This part closes one end of a Roots pump's chamber and carries two rotor bearings. Sizes in mm; z = 0 is the chamber's end face, x = y = 0 lies midway between the shafts, and y points up.

- Iron stator: 163 bores at x ±51, end flange of radius 118 round both axes. Rotor tips clear the bores by 0.18. Flange sealant closes the joint with this part, metal to metal.
- On each shaft, outward: 35 sleeve; lip seal, 52 outside, z 4 to 11; oil thrower, 56 outside, z 14.5 to 16; bearing, 72 outside, z 18.5 to 37.5, free to slide 0.5 either way. A 78 square cap covers it from z 38.
- An oil-filled cover seals at z 38, on an O-ring of radius 120 round both axes.
- Cover and chamber are evacuated. A 5 mm port in the stator's face at x 144.3, y 38.7 must reach the cover's space, which also needs its own pumping connection.
- 400 N per bearing; oil to 80 °C.
- Yearly need: 800.

The bearings must hold the rotors inside a 0.18 mm tip gap, so the plate has to grow with the iron stator. Aluminium would spread the 102 mm centres by 0.06 mm more at 50 K (102 × 50 × 0.000012). I choose cast iron, sand cast and milled, with the chamber face ground.

The seal, thrower and bearing seats follow one another from a 4 mm floor and make the plate 38 mm thick. Round the bearing housings a cored well, 40 mm wide, saves over 3 kg. Below each bearing a 12 mm slot leads oil from behind it out past the cap, away from the seal.

Sixteen M8 screws enter from the oil side. Two 10 mm pin holes run right through, so they can be bored in one clamping with the bearing seats. Four M8 threads jack the plate off its pins. The rim widens to radius 140 for the cover's screws. A 5 mm hole continues the stator's port, and a G1/4 port on top opens into the well.

The model, in CadQuery:

```python
"""Gear headplate."""

import cadquery as cq
import math

CENTRES = 102
PITCH_R = CENTRES / 2
M6 = (6, 1)
M8 = (8, 1.25)
M12_FINE = (12, 1.5)
G1_4 = (13.16, 1.337)
STATOR_END_AT = 150
STATOR_FLANGE_R = 118
BARREL_R = 90
DOWEL_D = 10
DOWEL_Y = 156
PAD_STOCK = 2  # skimmed off the cast pads and bosses
HEAD_T, HEAD_STEP = 38, 17
RIM_R = 140
JOINT_AT = STATOR_END_AT + HEAD_T
HEAD_BOSS_Z = 23
HEAD_SCREW_R = 104
HEAD_SCREW_D = 9
HEAD_SINK_D = 15
HEAD_SCREW_SINK = 13
HEAD_SCREW_PITCH = 52  # along the straight sides
JACK_ANGLES = (60, 120, 240, 300)
DOWEL_PLUG_THREAD = 14.5
COVER_THREAD = 13
CLAMP_THREAD = 14
RETURN_W, RETURN_FROM, RETURN_TO, RETURN_DEPTH = 12, 28, 41, 26
WELL_IN, WELL_OUT, WELL_FLOOR = 52, 92, 14
MOUTH_D = 5
SEAL_AT = 154
SLEEVE_OD = 35
SEAL_OD = 52
BEARING_OD = 72
BEARING_W = 19
ABUTMENT_D = 62
SHIM_T = 0.5
HEAD_SEATS = {SLEEVE_OD + 1: HEAD_T, SEAL_OD: JOINT_AT - SEAL_AT, ABUTMENT_D: RETURN_DEPTH, BEARING_OD: BEARING_W + 2 * SHIM_T}  # diameter: depth
HEAD_LEAD_INS = [(BEARING_OD, HEAD_T, 0.3), (SEAL_OD, HEAD_T - RETURN_DEPTH, 0.8)]  # diameter, level, chamfer
CLAMP_SCREWS = 62
COVER_SCREW_R = 130.5
PLUG_SPOT = 23
PLUG_LENGTH = 12
PIPE_TILT = 22.5
UNION_R = STATOR_FLANGE_R - PAD_STOCK
UNION_CROSSING = 15


def on_oval(radius, angle):
    """The point at that radius and angle from the nearer shaft."""
    a = math.radians(angle)
    side = 1 if math.cos(a) > 0 else -1
    return side * PITCH_R + radius * math.cos(a), radius * math.sin(a)


SHAFTS = [(-PITCH_R, 0), (PITCH_R, 0)]
HEAD_SCREWS = [on_oval(HEAD_SCREW_R, 15 + 30 * k) for k in range(12)] + [(x * HEAD_SCREW_PITCH / 2, y * HEAD_SCREW_R) for x in (-1, 1) for y in (-1, 1)]
JACK_HOLES = [on_oval(HEAD_SCREW_R, a) for a in JACK_ANGLES]
DOWELS = [(-DOWEL_Y, 0), (DOWEL_Y, 0)]
GEAR_COVER_SCREWS = [on_oval(COVER_SCREW_R, 45 * k - 22.5) for k in range(8)] + [(0, s * COVER_SCREW_R) for s in (1, -1)]
CLAMP_HOLES = [(sx + x * CLAMP_SCREWS / 2, sy + y * CLAMP_SCREWS / 2) for sx, sy in SHAFTS for x in (-1, 1) for y in (-1, 1)]
TOP = cq.Workplane("XY", origin=(0, 0, HEAD_T))
EVACUATION_PORT = cq.Workplane("ZX", origin=(-PITCH_R, RIM_R - PAD_STOCK, HEAD_BOSS_Z))
UNION_MOUTH = on_oval(UNION_R - UNION_CROSSING, PIPE_TILT)


def outline(points):
    """A closed sketch; a third number rounds that corner."""
    sketch = cq.Sketch().polygon([p[:2] for p in [*points, points[0]]])
    for p in points:
        if len(p) > 2:
            corner = cq.selectors.NearestToPointSelector((p[0], p[1], 0))
            sketch = sketch.reset().vertices(corner).fillet(p[2])
    return sketch.reset()


def oval(points):
    """An (r, z) section carried round both shafts."""
    section = outline(points)
    straight = cq.Workplane("YZ", origin=(-PITCH_R, 0, 0)).placeSketch(section).extrude(2 * PITCH_R)
    body = straight.union(straight.mirror("XZ"))
    for side in (1, -1):
        end = cq.Workplane("YZ", origin=(side * PITCH_R, 0, 0)).placeSketch(section).revolve(180, (0, 0, 0), (0, -side, 0))
        body = body.union(end)
    return body


def oval_radius(edge):
    """How far the middle of an edge lies from the line between the shafts."""
    middle = edge.positionAt(0.5)
    return math.hypot(max(abs(middle.x) - PITCH_R, 0), middle.y)


def blend(body, edges, radius):
    """A cast fillet along a run of edges, rolled from the longest edge at which it can start."""
    for first in sorted(edges, key=lambda e: e.Length(), reverse=True):
        try:
            blended = body.newObject([first, *edges]).fillet(radius)
        except Exception:
            continue
        if blended.val().isValid():
            return blended
    raise ValueError(f"no room for a blend of R{radius}")


def drilled(face, places, d, depth):
    return face.pushPoints(places).circle(d / 2).extrude(-depth)


def tapped(face, places, thread, depth):
    """A blind thread; the core hole runs three pitches further."""
    d, pitch = thread
    core = round(d - pitch, 1)
    return drilled(face, places, d, depth).union(drilled(face, places, core, depth + 3 * pitch))


def lead_in(places, level, d, size):
    cone = cq.Solid.makeCone(d / 2, d / 2 + size, size)
    return cq.Workplane("XY", origin=(0, 0, level - size)).pushPoints(places).eachpoint(lambda loc: cone.moved(loc), True)


def headplate_well():
    """The cored oil well round the bearing housings."""
    well = oval([(WELL_IN, HEAD_T), (WELL_IN + 1, WELL_FLOOR, 5), (WELL_OUT - 1, WELL_FLOOR, 5), (WELL_OUT, HEAD_T)])
    # a rib below and a land above, which serve only the plate at the chamber's other end
    for x0, x1, way in ((-12, 12, 1), (-14, PITCH_R + 21, -1)):
        rib = (
            cq.Workplane("XZ")
            .polyline([(x0 - 1.5, 0), (x1 + 1.5, 0), (x1, HEAD_T), (x0, HEAD_T)])
            .close()
            .extrude(way * RIM_R)
        )
        well = well.cut(rib)
    return (
        well.faces()
        .filter(lambda f: f.geomType() == "PLANE" and abs(f.normalAt().x) > 0.9)
        .edges()
        .filter(lambda e: e.Center().z < HEAD_T - 1)
        .fillet(3)
    )


def headplate_blank():
    """The casting's outside, with a boss for the evacuation port; its mould parts at the cover joint."""
    reach, side = PITCH_R + RIM_R + 1, [(14, HEAD_STEP, 4), (10, HEAD_BOSS_Z - 13, 5)]
    lug = [(-reach, HEAD_T), (reach, HEAD_T), (reach, HEAD_STEP), *[(s * u - PITCH_R, z, r) for s in (1, -1) for u, z, r in side[::s]], (-reach, HEAD_STEP)]
    blank = (
        cq.Workplane("XY", origin=(0, 0, HEAD_STEP))
        .box(2 * reach, 2 * reach, HEAD_T - HEAD_STEP, centered=(True, True, False))
        .union(cq.Workplane("XZ", origin=(0, BARREL_R, 0)).placeSketch(outline(lug)).extrude(BARREL_R - reach))
        .intersect(oval([(0, 0), (RIM_R - 1, 0), (RIM_R, HEAD_T), (0, HEAD_T)]))
    )
    blank = (
        blank.edges()
        .filter(lambda e: e.positionAt(0.5).z < HEAD_STEP + 1 and oval_radius(e) > RIM_R - 2)
        .fillet(2.5)
    )
    blank = blank.union(oval([(0, 0), (STATOR_FLANGE_R, 0), (STATOR_FLANGE_R + 1, 2 * HEAD_STEP), (0, 2 * HEAD_STEP)]))
    # where the barrel meets the underside of the flange and the boss
    root = blank.edges().filter(
        lambda e: HEAD_BOSS_Z - 14 < e.positionAt(0.5).z < HEAD_STEP + 1 and oval_radius(e) < STATOR_FLANGE_R + 2
    )
    return blend(blank, root.vals(), 3)


def headplate(cover_screws):
    """What this plate shares with the one at the chamber's other end."""
    plate = headplate_blank().cut(headplate_well())
    for d, depth in HEAD_SEATS.items():
        plate = plate.cut(drilled(TOP, SHAFTS, d, depth))
    for d, level, size in HEAD_LEAD_INS:
        plate = plate.cut(lead_in(SHAFTS, level, d, size))
    # oil return slots
    slots = (
        TOP.pushPoints([(x, y - (RETURN_FROM + RETURN_TO) / 2) for x, y in SHAFTS])
        .slot2D(RETURN_TO - RETURN_FROM + RETURN_W, RETURN_W, 90)
        .extrude(-RETURN_DEPTH)
    )
    return (
        plate.cut(slots)
        .cut(drilled(TOP, HEAD_SCREWS, HEAD_SCREW_D, HEAD_T))
        .cut(drilled(TOP, HEAD_SCREWS + JACK_HOLES, HEAD_SINK_D, HEAD_SCREW_SINK))
        .cut(drilled(TOP, JACK_HOLES, M8[0], HEAD_T))  # in these threads four of its own screws jack the plate off sealant and dowels
        # the dowel holes run through, so that they are bored with the bearing seats; taper plugs keep the vacuum
        .cut(drilled(TOP, DOWELS, DOWEL_D, HEAD_T))
        .cut(tapped(TOP, DOWELS, M12_FINE, DOWEL_PLUG_THREAD))
        .cut(tapped(TOP, cover_screws, M8, COVER_THREAD))
        .cut(tapped(TOP, CLAMP_HOLES, M6, CLAMP_THREAD))
    )


result = (
    headplate(GEAR_COVER_SCREWS)
    .cut(EVACUATION_PORT.circle(PLUG_SPOT / 2).extrude(RIM_R - STATOR_FLANGE_R))
    .cut(tapped(EVACUATION_PORT, [(0, 0)], G1_4, PLUG_LENGTH + 1))
    .cut(drilled(EVACUATION_PORT, [(0, 0)], 8, RIM_R - WELL_OUT + 4))
    .cut(drilled(TOP, [UNION_MOUTH], MOUTH_D, HEAD_T))  # from the stator's port into the cover
)
```
